A refuelling adapter's port is shut by a sprung disc, which the nozzle pushes inboard by up to 37.2 mm. Heights are above the flat seat.

- Seat: flat from 64.1 to 74.4 mm diameter. The throat inside it is 63.5 mm and ends at −2.5, at the nozzle's sealing face.
- Trap no more than 1 mL of fuel in the throat.
- A bonded rubber ring, 65.2 to 72.4 mm in diameter, needs its backing at +1.9.
- Guide bore: 12.5 mm, from +43 to +63.8.
- Three stops at +40.7, inward to 31.7 mm radius; the legs beside them leave 74.6 mm clear.
- Spring: 31 mm outside, 26.2 inside, bearing at +1.6 with 53 to 130 N.
- Fuel pressure from inboard: 380 kPa, proof 760.
- The disc may arrive 1.25 mm off centre.
- Jet fuel, −54 to +71 °C. Make 2,000 a year, light enough to follow the nozzle back.

Low weight and modest stress point to aluminium: A356, investment cast, heat treated and hard anodised. The disc is 4.1 mm thick in the spring's dish, which gives about 60 MPa at proof pressure.

A 63 mm plug fills the throat and ends flush with the sealing face, leaving about 0.4 mL round it. Its 30 degree lead is 2 mm long and takes in 1.15 mm of offset; the 0.25 mm side gap covers the rest.

A narrow metal shoulder outside the plug lands on the seat and carries the thrust, so the rubber's squeeze is set by metal. The rim is 73.2 mm across, which passes the legs and reaches under the stops.

The stem has three ribs 1.8 mm thick, so fuel and dirt can escape from the bore. They are turned to 12.3 mm and reach 15 mm into the bore when shut, with a tapered tip. Ribs, plug and shoulder are turned concentric.

The model, in CadQuery:

```python
"""Poppet, shut. z points inboard, and the flat seat lies at z = -6.5: add 6.5 for heights above the seat."""

from math import radians, tan
import cadquery as cq

SEAT_Z = -6.5
FACE_Z = -9
HUB_BORE = 12.5
GUIDE_BOSS_R = 8
DISC_R, DISC_TOP, DISC_CHAMFER = 36.6, -3, 1
DISH_R, DISH_Z, STEM_BOSS_R = 28, -4.9, 10.8
PLUG_R, PLUG_LEAD, PLUG_TAPER = 31.5, 2, 30  # finds the throat from 1.7 off centre, where stem and guide allow 1.2
SHOULDER_R, LAND_Z = 32.6, -4.6  # the shoulder lands on the seat, and sets the lip's squeeze
STEM_L, RIB_T, RIB_TIP_R, RIB_BLEND = 57.5, 1.8, 4.5, 2.5
STEM_PLAY, RIB_LEAD = 0.2, 3  # the ribs are turned parallel to run in the bore, and taper only at the tip
RIB_R, STEM_TIP = (HUB_BORE - STEM_PLAY) / 2, DISC_TOP + STEM_L
CAST_FILLET = 0.6


def on_level(radius, height):
    """Selects the edges that lie at a height, within a radius."""
    return cq.selectors.BoxSelector(
        (-radius, -radius, height - 0.01), (radius, radius, height + 0.01), boundingbox=True
    )


def stem_blank(stock=0):
    """The three ribs, with so much stock on their edges."""
    rib = cq.Workplane("XY", origin=(0, 0, DISC_TOP)).box(
        STEM_BOSS_R, RIB_T, STEM_L, centered=(False, True, False)
    )
    ribs = (
        rib.union(rib.rotate((0, 0, 0), (0, 0, 1), 120))
        .union(rib.rotate((0, 0, 0), (0, 0, 1), 240))
        .edges("|Z")
        .edges(cq.selectors.BoxSelector((-RIB_T, -RIB_T, DISC_TOP), (RIB_T, RIB_T, STEM_TIP)))
        .fillet(RIB_BLEND)
    )
    turned = (
        cq.Workplane("XZ")
        .polyline([(0, DISC_TOP), (RIB_R + stock, DISC_TOP), (RIB_R + stock, STEM_TIP - RIB_LEAD),
                   (RIB_TIP_R + stock, STEM_TIP), (0, STEM_TIP)])
        .close()
        .revolve(360, (0, 0, 0), (0, 1, 0))
    )
    return ribs.intersect(turned)


stem, face_r = stem_blank(), PLUG_R - PLUG_LEAD * tan(radians(PLUG_TAPER))
disc = (
    cq.Workplane("XZ")
    .polyline([(0, FACE_Z), (face_r, FACE_Z), (PLUG_R, FACE_Z + PLUG_LEAD), (PLUG_R, SEAT_Z), (SHOULDER_R, SEAT_Z),
               (SHOULDER_R, LAND_Z), (DISC_R, LAND_Z),
               (DISC_R, DISC_TOP - DISC_CHAMFER), (DISC_R - DISC_CHAMFER, DISC_TOP), (DISH_R, DISC_TOP), (DISH_R - 0.2, DISH_Z),
               (STEM_BOSS_R + 0.2, DISH_Z), (STEM_BOSS_R, DISC_TOP), (0, DISC_TOP)])
    .close()
    .revolve(360, (0, 0, 0), (0, 1, 0))
    .edges(on_level(DISH_R, DISH_Z))
    .fillet(CAST_FILLET)
)
poppet = disc.union(stem).edges(on_level(GUIDE_BOSS_R, DISC_TOP)).fillet(CAST_FILLET)

result = poppet
```
